Along the left edge of a moving gantry plate, 8 mm thick and 1,382 mm long, lies a plastic cable chain whose lower run is 20 mm high. Its near side is 29 mm in from the edge. This part stops that run from wandering off the plate. The plate's edge has M4 threads at half its thickness, 40, 365.5, 691, 1,016.5 and 1,342 mm from its lower end, which is the end where the operator stands. The only load is the chain's sideways nudge; 120 are made a year.

A flat strip on the plate's edge is enough, because the chain only leans on it. It is laser-cut from 2 mm 5052-H32 and anodised, with no bends. At 38 mm high and level with the plate's underside, it stands 30 mm above the plate's top, 10 more than the chain's lower run.

The five 4.5 mm holes lie 4 mm above the lower edge, to match threads in the middle of an 8 mm plate. That leaves 1.75 mm of metal under each hole, which is acceptable where nothing pulls upward. The upper corner at the operator's end is rounded to 24 mm, as hands pass there; the far one has 6 mm.

CAD program (FreeCAD, mm):

```python
"""Chain guard.

x runs along the plate's edge, away from the operator; its zero lies 187 from the plate's lower end, which is at x = -187.
y runs up from the plate's underside, and z from the guard's outer face toward the plate.
"""

import FreeCAD as App
import Part
from FreeCAD import Vector

CLEAR = {2.5: 2.9, 3: 3.4, 4: 4.5, 5: 5.5, 6: 6.6, 8: 9}
PLATE_T = 8
PLATE_Y = (-187, 1195)
GUARD_T, GUARD_H = 2, 38


def length(span):
    return span[1] - span[0]


def spaced(first, last, count):
    return [round(first + k * (last - first) / (count - 1), 1) for k in range(count)]


def round_corner(plate, x, y, radius):
    """Fillet the plate's upright edge at (x, y)."""
    corner = Vector(x, y, GUARD_T / 2)
    edges = [e for e in plate.Edges if e.CenterOfMass.distanceToPoint(corner) < 0.01]
    return plate.makeFillet(radius, edges)


GUARD_SCREWS = spaced(PLATE_Y[0] + 40, PLATE_Y[1] - 40, 5)

guard = Part.makeBox(length(PLATE_Y), GUARD_H, GUARD_T, Vector(PLATE_Y[0], 0, 0))
guard = round_corner(guard, PLATE_Y[1], GUARD_H, 6)
guard = round_corner(guard, PLATE_Y[0], GUARD_H, 24)
guard = guard.cut([Part.makeCylinder(CLEAR[4] / 2, GUARD_T, Vector(y, PLATE_T / 2, 0)) for y in GUARD_SCREWS])

result = guard
Part.show(result)
```
